- Job: on the right side of a robot's scrub deck, close the gap above the circling pad plate against spray, carry the corner roller, and meet obstacles ahead of the pad.
- Datum: top face of the 6 mm steel deck plate; distances go outward from the deck's middle and forward from the pad's centre, taken at the front of its circle.
- Deck plate edge: 312 out, from 183 behind to 55 forward; then 283 out, to 127 forward.
- Pad plate: 346 out, top face 31 below datum. Pad: 355.5 out, 178 forward. Both circle by 3.2.
- Roller: 66 diameter, axis 322 out and 97 forward. Its axle ends at datum height and takes an M8 screw from above.
- Room: the nose cover's side is up to 278 out; this part may not pass the roller's rim at 355.
- Load: 960 N sideways on the roller, 13 below datum.
- Wet, with detergent. 150 a year.

One sheet does all three jobs, so it is laser cut from 5 mm mild steel, bent, and welded on top of the deck plate, which it overlaps by up to 34 mm. Both are then painted against the wet.

- The skirt is 236 mm long with its outer face 338 mm out. It ends 25 mm below the datum, leaving 6 mm above the circling pad plate.
- The roller's ear is 46 mm wide with an 8.4 mm hole. The side load bends it with 960 N x 15.5 mm. Even if only the ear less its hole carried that, the stress would be about 95 MPa.
- A tab 22 mm wide hangs in front of the pad, starting 283 mm out to clear the nose cover. Its inner face is 184 mm forward; the circling pad reaches 178 at most.

The tab is the weak spot. A push of roughly 450 N at its lower edge bends it, so it takes touches, not the drive's full thrust.

The part in CadQuery (millimetres):

```python
"""Right guard, drawn in its place on the machine.

x = 0 is the deck's middle, and this side lies at negative x. Forward is -y, from the pad's centre at y = -343.
The datum, the deck plate's top face, is at z = 91.
"""

import cadquery as cq

PLATE = 5
EDGE_BREAK = 0.3  # chamfer along the outline, where a hand meets it
PAD_Z = 28
PAD_T, BACKING_T, HOOK_T, DRIVER_T = 5, 15, 2, 10
DRIVER_Z = PAD_Z + PAD_T + BACKING_T + HOOK_T
DRIVER_TOP = DRIVER_Z + DRIVER_T
SOFT_H = 25
DECK_T = 6
DECK_Z = DRIVER_TOP + SOFT_H
DECK_TOP = DECK_Z + DECK_T
GUARD_X0, GUARD_X1 = 278, 338
ROLLER_X = 322
ROLLER_Y = -440
BEND_IN = 5  # inner radius of the bends
BEND_OUT = BEND_IN + PLATE

top = DECK_TOP + PLATE
bend_z = top - BEND_OUT  # where the bends run out into the upright walls
skirt_bend_x = GUARD_X1 - BEND_OUT
tab_bend_y = -532 + BEND_OUT


def corner(x, y):
    """Selects the plate's upright edge at a corner."""
    return cq.selectors.NearestToPointSelector((x, y, DECK_TOP + PLATE / 2))


def on_outline(edge):
    """True for the sheet's long edges, not for those across its thickness or where a bend begins or ends."""
    c = edge.Center()
    across = abs(edge.Length() - PLATE) < 1e-4
    bend_line = abs(c.x - skirt_bend_x) < 1e-4 or abs(c.y - tab_bend_y) < 1e-4 or abs(c.z - bend_z) < 1e-4
    return not across and not bend_line


def side_guard():
    """Skirt down along the deck's side, with the roller's ear and a bumper tab ahead of the pad."""
    plate = (
        cq.Workplane("XY", origin=(0, 0, DECK_TOP))
        .polyline([
            (GUARD_X0, -470), (283, -480), (283, -521), (305, -521), (305, -470),
            (345, -464), (345, -418), (326, -404), (326, -156), (GUARD_X0, -156),
        ])
        .close()
        .extrude(PLATE)
        .edges("|Z and >X").fillet(20)
        .edges(corner(305, -470)).fillet(6)
        .edges(corner(326, -404)).fillet(3)
        .edges(corner(GUARD_X0, -156)).fillet(4)
    )
    skirt = (
        cq.Workplane("XZ", origin=(0, -156, 0))
        .moveTo(GUARD_X1, 66)
        .lineTo(GUARD_X1, bend_z)
        .tangentArcPoint((skirt_bend_x, top), relative=False)
        .lineTo(325, top)
        .lineTo(325, DECK_TOP)
        .lineTo(skirt_bend_x, DECK_TOP)
        .tangentArcPoint((GUARD_X1 - PLATE, bend_z), relative=False)
        .lineTo(GUARD_X1 - PLATE, 66)
        .close()
        .extrude(392 - 156)
    )
    tab = (
        cq.Workplane("YZ", origin=(283, 0, 0))
        .moveTo(-520, top)
        .lineTo(tab_bend_y, top)
        .tangentArcPoint((-532, bend_z), relative=False)
        .lineTo(-532, 41)
        .lineTo(-532 + PLATE, 41)
        .lineTo(-532 + PLATE, bend_z)
        .tangentArcPoint((tab_bend_y, DECK_TOP), relative=False)
        .lineTo(-520, DECK_TOP)
        .close()
        .extrude(305 - 283)
    )
    roller_hole = (
        cq.Workplane("XY", origin=(ROLLER_X, ROLLER_Y, DECK_TOP - 1))
        .circle(8.4 / 2)
        .extrude(PLATE + 2)
    )
    return (
        plate.union(skirt).union(tab)
        .edges().filter(on_outline).chamfer(EDGE_BREAK)
        .cut(roller_hole)
    )


result = side_guard().mirror("YZ")
```
